The robot's battery goes in from below through its base plate, and it needs something to carry it there. Datum: the centre of the opening, on the plate's underside.

The opening is 170 mm fore and aft by 133 mm across, with 8 mm corner radii. The pack is 160 × 130 × 75 mm and weighs 3.6 kg; its bottom must lie level with the plate's underside, so that it meets a plug above. It has two M4 threads in its bottom, 50 mm ahead of and behind the centre. The plate has four M4 threads, at 55 mm fore and aft and 82 mm to each side.

Jolts can reach five times the pack's weight, 177 N, and hard braking must not shift it. Nothing, screw heads included, may hang more than 5 mm below the plate. One per robot, 150 a year; floors get mopped.

The pack should be fixed to its carrier on the bench, then pushed up as one unit. A single bent sheet does this: a floor under the pack, a lip at each end, and an ear at each side that laps under the plate.

I use 2 mm DC01, zinc plated against mop water. With 2.2 mm screw heads it hangs 4.2 mm down, inside the 5 mm allowed.

The lips are 60 mm high and stand 2 mm off the pack at each end, so they guide it in, and they stiffen the floor. Against braking and jolts the two pack screws hold it, with at most 0.5 mm of play in their holes, 0.25 mm each way from the middle; the lips would catch it only if those screws came loose. Outside they clear the opening by 1 mm. They are 110 mm wide, which keeps them out of the opening's rounded corners.

The ears are 136 mm wide. Where the lips end, 27 mm from the screws, 177 N gives 88.5 × 27 = 2,390 N mm on 136 × 2² / 6 = 91 mm³, only 26 MPa. All six holes are 4.5 mm, so plate, pack and plug can find each other.

CAD program (CadQuery, mm):

```python
"""Battery tray. The origin is the centre of its underside, 2 mm below the base plate's underside; z points up, x fore and aft."""

import math
import cadquery as cq

CLEAR = {3: 3.4, 4: 4.5, 5: 5.5, 6: 6.6, 8: 9, 10: 11}  # clearance holes


def corners(x, y, x0=0, y0=0):
    return [(x0 + i * x, y0 + j * y) for i in (-1, 1) for j in (-1, 1)]


def circle_of(r, count, start=0):
    return [(r * math.cos(math.radians(start + k * 360 / count)), r * math.sin(math.radians(start + k * 360 / count))) for k in range(count)]


BATTERY = (160, 130, 75)
BATTERY_TRAY_T, BATTERY_TRAY_W, BATTERY_LIP, BATTERY_TRAY_SCREWS, PACK_SCREWS = 2, (136, 110), 60, corners(55, 82), circle_of(50, 2)
STRAP_FOOT = 93

t, (length, width) = BATTERY_TRAY_T, BATTERY_TRAY_W
half = BATTERY[0] / 2 + 1.5 * t

inside = (
    cq.Workplane("XY", origin=(0, 0, t))
    .box(2 * half - t, width, BATTERY_LIP - t, centered=(True, True, False))
    .edges("|Y and <Z")
    .fillet(t)
)
foot = cq.Workplane("XY").rect(length, 2 * STRAP_FOOT).extrude(t).edges("|Z").fillet(5)
holes = cq.Workplane("XY").pushPoints(BATTERY_TRAY_SCREWS + PACK_SCREWS).circle(CLEAR[4] / 2).extrude(t)

tray = (
    cq.Workplane("XY")
    .box(2 * half + t, width, BATTERY_LIP, centered=(True, True, False))
    .edges("|Y and <Z")
    .fillet(2 * t)
    .cut(inside)
    .union(foot)
    .cut(holes)
)

result = tray
```
